Goods on our trolley shelf stand on 34 of these, laid side by side at 20.5 mm pitch across the shelf's short way.

Measured from the shelf's lengthwise centre line, each one passes under two 7 mm steel edge rails with axes at 226 mm either side. It lies on three 7 mm lengthwise wires at 0 and 175 mm either side. It hangs from both rails by its welds, so it must cross their full width, and it must stand no more than 1 mm outside them, because hands pass along that edge.

The shelf carries 690 N spread evenly. The lengthwise wires sag with the load, so assume they give no help with it. They only share out small heavy items.

The shelf is used in damp kitchens and wiped daily. The yearly need is 408,000, so every operation on it costs money.

With 408,000 a year, the piece should need nothing beyond straightening, cutting and a broken edge. It is plain round S355 wire, resistance welded at each crossing and chrome plated with the shelf.

Each wire takes 690 / 34 = 20.3 N over the 452 mm between rails. At 3.8 mm diameter the bending stress is 20.3 x 452 / 8 / 5.39 = 213 MPa against a yield of 355. A 3 mm wire would reach 433 MPa and stay bent.

The length is 459 mm, which brings the ends flush with the rails' outer faces. The wire then crosses the rail's full width, and nothing sticks out. The weld, forged 0.95 mm deep, takes 4.8 mm of the wire's length, 2.4 mm either side of the rail's axis, and full wire reaches 3 mm past that axis. Both ends have a 0.5 mm chamfer for the hands that pass there.

The model, in CadQuery:

```python
"""Deck wire."""

import cadquery as cq

SPAN_Y = 430
RAIL_D = 7
DECK_D = 3.8
RAIL_OUT = 11
WIRE_END = 0.5  # chamfer on the free ends that fingers meet
DECK_L = SPAN_Y + 2 * RAIL_OUT + RAIL_D

result = (
    cq.Workplane("YZ")
    .circle(DECK_D / 2)
    .extrude(DECK_L / 2, both=True)
    .faces("<X or >X")
    .edges()
    .chamfer(WIRE_END)
)
```
